Between the pelvis and chest of a toy robot, this part turns the upper body 15 degrees each way and passes the motion from one hip to the other; the yearly need is 100,000. Taking heights from the top of the pelvis, its roof is 2.2 mm thick with a 30.3 mm round opening, two levers end in 4 mm round tips, 3 mm wide and crowned (full over the middle 0.6 mm, 3.2 mm at both ends) so that a close fork can turn on them, 16.5 mm left and right of the axis and 4.5 mm below, which move 4.5 mm fore and aft in opposite directions and push with about 26 N, and the drive below leaves room down to 8 mm. The chest's floor lies 0.1 mm above the pelvis with four 2.9 mm holes on a radius of 12 mm, and wires must pass through the middle.

Two levers that move in opposite directions suit one part with a fork on each side. Each fork's slot is 4.1 mm wide, 0.1 mm over the tip, because play here shows as a loose waist. Its cheeks are 1.8 mm thick.

A 30 mm collar turns in the pelvis's opening with 0.15 mm of play a side. It is wide because it must also keep the upper body from leaning. Below the roof a 41 mm flange, too large for the opening, holds the chest down. The chest's floor is screwed to the collar's top, so the roof is caught between the two.

The middle is open for the wires, and four bosses on the collar's inside take 2.6 mm tapping screws. Acetal slides on the pelvis and the lever tips without grease. All features lie along the axis, so it is injection moulded without slides.

The part in build123d (millimetres):

```python
"""Waist rocker. z is the height above the ground the robot stands on; the top of the pelvis lies at z = 224."""

import math
from collections import namedtuple
from functools import cache
from build123d import *

DRAFT = 1.0
RIB_DRAFT = 0.6
SNUG = 0.1
CUT = Mode.SUBTRACT
Screw = namedtuple("Screw", "d length head high pilot boss well floor")
BIG_SCREW = Screw(2.6, 8, 4.9, 2.1, 2.1, 5.5, 5.4, 2.0)
BAND_FLOOR = (224.1, 226.9)
COLLAR_D = 30
ROCKER, ROCKER_SCREWS = (217.4, 221.4, 20.5), [(-12, 0), (12, 0), (0, -12), (0, 12)]  # bottom of its forks, top and radius of its flange
LEVER_X = 15
TIP_D = 4


def tan(angle):
    return math.tan(math.radians(angle))


def rect(x0, x1, y0, y1, r=0):
    return [(x0, y0, r), (x1, y0, r), (x1, y1, r), (x0, y1, r)]


def outline(points, inset=0.0, z=0.0, slope=0.0):
    """A closed wire through corners (x, y, radius), moved inward by inset, on the plane z + slope * y."""
    if sum(a[0] * b[1] - b[0] * a[1] for a, b in zip(points, points[1:] + points[:1])) < 0:
        points = points[::-1]
    spots, corners = [Vector(p[0], p[1]) for p in points], []
    for k, p in enumerate(spots):
        u, v = (p - spots[k - 1]).normalized(), (spots[(k + 1) % len(spots)] - p).normalized()
        bend = math.atan2(u.cross(v).Z, u.dot(v))
        p = p + Vector(-u.Y - v.Y, u.X + v.X) * (inset / (1 + u.dot(v)))
        r = max(points[k][2] - inset * math.copysign(1, bend), 0.2) if points[k][2] else 0
        run = r * math.tan(abs(bend) / 2)
        corner = [p - u * run, p + (v - u).normalized() * (r / math.cos(bend / 2) - r), p + v * run] if r else [p]
        corners.append([Vector(q.X, q.Y, z + slope * q.Y) for q in corner])
    edges = []
    for corner, after in zip(corners, corners[1:] + corners[:1]):
        edges += [Edge.make_three_point_arc(*corner)] if len(corner) > 1 else []
        edges.append(Edge.make_line(corner[-1], after[0]))
    return Wire(edges)


def stack(points, levels, slope=0.0):
    """An outline carried through levels (z, inset)."""
    return Solid.make_loft([outline(points, inset, z, slope) for z, inset in levels], ruled=True)


def pad(points, z0, z1, inset=0.0, draft=DRAFT, bevel=0.0, slope=0.0):
    """An outline that holds at z0 and narrows toward z1 by the draft (widens, if that is negative)."""
    top = inset + abs(z1 - z0) * tan(draft)
    return stack(points, [(z0, inset), (z1 - math.copysign(bevel, z1 - z0), top), (z1, top + bevel)] if bevel else [(z0, inset), (z1, top)], slope)


def turned(profile, centre=(0, 0)):
    """A profile (radius, z, corner radius) revolved about an upright axis."""
    face = Face(Plane.XZ * outline([(*p, 0)[:3] for p in profile]))
    return Pos(*centre[:2]) * Solid.revolve(face, 360, Axis.Z)


def post(centre, d, z0, z1, draft=RIB_DRAFT):
    """A round of diameter d at z0 that narrows toward z1 (widens, if the draft is negative)."""
    return turned([(0, z0), (d / 2, z0), (d / 2 - abs(z1 - z0) * tan(draft), z1), (0, z1)], centre)


def hole(centre, d, z0, z1, lead=0.0, draft=0.0):
    """A plain bore, with a lead-in chamfer at z0."""
    mouth = [(d / 2 + lead, z0), (d / 2, z0 + math.copysign(lead, z1 - z0))] if lead else [(d / 2, z0)]
    return turned([(0, z0), *mouth, (d / 2 - abs(z1 - z0) * tan(draft), z1), (0, z1)], centre)


@cache
def make_waist_rocker():
    """A collar that turns in the pelvis, on a flange with a fork for the tip of each hip lever."""
    (low, high, r), top, slot = ROCKER, BAND_FLOOR[0], (TIP_D + SNUG) / 2
    with BuildPart() as room:
        add([post((0, 0), COLLAR_D - 4.4, low, top), hole((0, 0), 2 * r + 2, low, high - 1.8)])
        add([post(p, BIG_SCREW.boss - 0.2, low, top, -RIB_DRAFT) for p in ROCKER_SCREWS], mode=CUT)
        add([pad(rect(s * (LEVER_X - 2), s * 25, -slot - 1.8, slot + 1.8), low, high, draft=-DRAFT) for s in (-1, 1)], mode=CUT)
    with BuildPart() as part:
        add([post((0, 0), 2 * r, low, high, DRAFT), post((0, 0), COLLAR_D, high, top)])
        add([room.part, *(pad(rect(s * (LEVER_X - 0.3), s * 25, -slot, slot), low, top + 1, draft=-RIB_DRAFT) for s in (-1, 1))], mode=CUT)
        add([hole(p, BIG_SCREW.pilot, top, low + 1, 0.2) for p in ROCKER_SCREWS], mode=CUT)
    return part.part


result = make_waist_rocker()
```
